Guests and staff read a robot's state from a glowing line round its tool head. The line fills a gap 3.5 mm high between two black aluminium parts, both Ø80 mm outside, round a Ø76 spigot. Lamps shine outward through four openings in the spigot, each 30 mm wide, and four M3 screws draw the two parts together until they meet metal to metal. Left open, the same gap would let splashed mix and cleaning water into the head. Production is 1,000 heads a year.

The gap needs both a light guide and a seal, and one elastic ring can be both. Translucent silicone scatters the light from each opening into an even glow, and it stands cleaning and years of squeeze.

The ring alone can't make the line continuous. It is only 2 mm thick and lies between black faces, so it carries light just a few millimetres sideways, while with openings 30 mm wide the solid wall that holds each screw hides about 29 mm of it. The line then breaks into four arcs. The designer of the tool flange, which bears the spigot, is therefore asked to cut that wall back to a post 6.4 mm wide round each screw, rounded toward the ring. The designer of the tool board, which bears the lamps, is asked for a lamp near the board's edge, 10 mm to each side of each screw. The post's shadow is then about 3 mm wide, which the silicone can blur. The ring needs no change for this, as the posts still reach out to Ø76 mm and centre it.

The ring fits the Ø76 mm spigot and ends at Ø80 mm, level with its neighbours. It is moulded 4.2 mm high for a gap of 3.5 mm. The screws therefore squeeze it by 17%, and it seals on both end faces; metal contact keeps them from crushing it further. The squeezed rubber bulges outward by a few tenths of a millimetre, which does no harm on a soft ring.

The plain rectangular section is pressed in a simple mould, parted at one end face so that the flash lies at an edge.

The model, in CadQuery:

```python
"""Light ring."""

import cadquery as cq

LIGHT_RING = 4.2  # free height: squeezed by 17%, the ring seals the head
HEAD_SPIGOT_R = 38

inner = HEAD_SPIGOT_R
outer = 40

result = cq.Workplane("XY").circle(outer).circle(inner).extrude(LIGHT_RING)
```
